- Presses a round position switch into an open groove on an air cylinder.
- Datum: x = 0 on the flat side of the cylinder's ridge, outward positive; y = 0 at a tapped M2.5 hole in that side, upward positive.
- Switch: 4 mm in diameter, centre at x = 1.1, y = -4.0.
- The ridge ends at y = 2.3. Below the switch, the body's shoulder lies at y = -6.0.
- Along the switch, its glass begins 3 mm from the screw's centre. Only the solid part before that may be pressed, with about 100 N.
- The screw is M2.5 x 8, with a head 5 mm across and 2.1 mm high, tightened to 0.15 N m. Its head may stand 7.5 mm from the ridge.
- Oil mist, vibration.
- Two per cylinder, 2,000 a year.

The screw pulls with about 0.15 / (0.2 × 0.0025) = 300 N, three times what the switch should get. So the clamp works as a lever. It touches the ridge only with a small heel at its top, about 1.9 mm above the screw, and the switch lies 4 mm below the screw. That leaves 300 × 1.9 / 5.9 ≈ 97 N on the switch. A 0.2 mm relief below the heel keeps the rest of the face off the ridge.

The hook follows the switch's 2 mm radius over a quarter turn. A length of 6 mm ends where the glass begins. Seen along the screw, the hook covers 2 mm of the switch's width, so the load spreads to 97 / (2 × 6) ≈ 8 MPa, which solid plastic bears easily.

Free-cutting steel, blackened, is stiff enough at 4 mm thickness, and the screw head then stands 6.1 mm out. Hook and heel are milled on the end of a flat bar of the clamp's own section. The 2.7 mm hole is drilled in a jig.

The part in build123d (millimetres):

```python
"""Switch clamp. x = 0 lies on the ridge, y = 0 is the screw's height; the hook goes round the switch."""

from build123d import *

EDGE = 0.3  # broken edges and lead-ins
SHOULDER_Z = 7.2
RIDGE_W = 10
SWITCH_D, SWITCH_Y = 4, 6.1  # a round groove at each side of the ridge, for a 4 mm reed switch
SWITCH_Z = SHOULDER_Z + SWITCH_D / 2
CROSS_Z = 13.2
CLAMP_L, CLAMP_T = 6, 4
CLAMP_TOP, CLAMP_BOTTOM = 15.4, 7.4
CLAMP_HOLE = 2.7
HEEL_H, HEEL_RELIEF = 0.6, 0.2  # the clamp rocks on its heel and presses the switch into the groove

top, bottom = CLAMP_TOP - CROSS_Z, CLAMP_BOTTOM - CROSS_Z
seat_x, seat_y, seat_r = SWITCH_Y - RIDGE_W / 2, SWITCH_Z - CROSS_Z, SWITCH_D / 2
with BuildPart() as clamp:
    with BuildSketch():
        with BuildLine():
            Polyline((seat_x, seat_y + seat_r), (HEEL_RELIEF, seat_y + seat_r), (HEEL_RELIEF, top - HEEL_H - 2 * HEEL_RELIEF), (0, top - HEEL_H), (0, top),
                     (CLAMP_T, top), (CLAMP_T, bottom), (seat_x + seat_r, bottom), (seat_x + seat_r, seat_y))
            CenterArc((seat_x, seat_y), seat_r, 0, 90)
        make_face()
    extrude(amount=CLAMP_L / 2, both=True)
    with Locations(Plane.YZ.offset(CLAMP_T)):
        CounterSinkHole(CLAMP_HOLE / 2, CLAMP_HOLE / 2 + EDGE / 2, CLAMP_T, 90)

result = clamp.part
```
